When a breaker opens, its arc has to be drawn into a stack of metal plates, split and cooled. Fourteen plates serve each of three poles, 126,000 a year.

Datum, mm: the pole's middle (x) and the rear face of the wall in front of the stack (y).
- Two insulating cheeks, 1 thick, hold the plates. Their inner faces are at x ±10.
- The cheeks have round holes of 2.1 for each plate: at y 10.1 and 17.3 on the right, 6.5 and 13.7 on the left. For every second plate the sides are swapped.
- The plates are spaced at 2.4.
- The moving blade, with a contact 5 wide, swings up as far as the last plate and reaches y 9.3.
- A baffle stands at y 23.8. Gas needs a passage at least 4 deep in front of it.
- The plates must stay put without further parts, and withstand short arcs at up to 65 kA available current.

Steel is the working material here: its magnetism pulls the arc in. The plate is blanked from 1 mm DC01, and at 126,000 a year the die soon pays. Nickel plating keeps it from rusting.

The body is 20 × 18 mm, and 4.5 mm remain behind it for the gas. A notch, 10 mm wide at the mouth, lets the blade through with about 1 mm on each side of its contact. It then narrows to a point some 11.5 mm deep, and the arc is drawn toward this end, where 6.5 mm of steel lies behind it.

With 1 mm plates at 2.4 mm, the arc is split across gaps of 1.4 mm.

Each side has two tabs, 2 mm wide and 1 long. Their section is 2.24 mm across the corners, so they bite into the 2.1 mm holes and hold without glue. The tabs are staggered from side to side: turned over, the same plate fits the swapped holes, and one die makes them all.

The model, in build123d:

```python
"""Arc plate. Its notch draws the arc in, to be split and cooled. Its front edge is at y = 0 here, which is y 1.35 from the brief's datum."""

from build123d import *

def minus(p, q):
    return (p[0] - q[0], p[1] - q[1], *p[2:])


def mirrored(*half):
    return *[(-p[0], *p[1:]) for p in half[::-1]], *half


ARC_WALL_Y = 114.15
ARC_WALL_T = 2.5
ARC_T = 1
ARC_Y = 118
ARC_PLATE, ARC_TABS, ARC_TAB = (10, 18), (-5.4, 1.8), 2  # half width and length; y from the cheek's middle and width of one side's tabs
FIBRE = 1
BAFFLE_Y = 140.5
CHUTE_MID = (ARC_WALL_Y + ARC_WALL_T + BAFFLE_Y) / 2


def outline(*points, origin=(0, 0)):
    """A polygon; a third number rounds that corner."""
    points = [minus(p, origin) for p in points]
    if sum(p[0] * q[1] - p[1] * q[0] for p, q in zip(points, points[1:] + points[:1])) < 0:
        points.reverse()
    with BuildSketch() as s:
        Polygon(*[p[:2] for p in points], align=None)
        for p in points:
            if len(p) > 2:
                fillet(s.vertices().sort_by_distance((p[0], p[1], 0))[0], p[2])
    return s.sketch


def rect(u0, u1, v0, v1, r=0):
    return outline(*[(u, v, r) if r else (u, v) for u, v in ((u0, v0), (u1, v0), (u1, v1), (u0, v1))])


def across(axis, at):
    """Sketches across x are in (y, z), across y in (x, z), across z in (x, y)."""
    return {"x": Plane.YZ.offset(at), "y": Plane.XZ.offset(-at), "z": Plane.XY.offset(at)}[axis]


def slab(axis, a, b, sketch, mode=Mode.ADD):
    """Extrudes a sketch from a to b along an axis."""
    extrude(across(axis, min(a, b)) * sketch, abs(b - a), dir=tuple(int(axis == k) for k in "xyz"), mode=mode)


def arc_tabs(side):
    """The two sides' tabs are staggered, and every other plate is turned over, which leaves webs between the cheeks' holes."""
    return [-side * y for y in ARC_TABS]


(half, long), h = ARC_PLATE, ARC_T / 2
with BuildPart() as p:
    slab("z", -h, h, outline((0, long - 6, 1), *mirrored((half, long, 1), (half, 0, 1), (5, 0, 1), (3.5, long - 10, 2))))
    for s in (-1, 1):
        for y in (CHUTE_MID - ARC_Y + tab for tab in arc_tabs(s)):
            slab("z", -h, h, rect(s * half, s * (half + FIBRE), y - ARC_TAB / 2, y + ARC_TAB / 2))

result = p.part
```
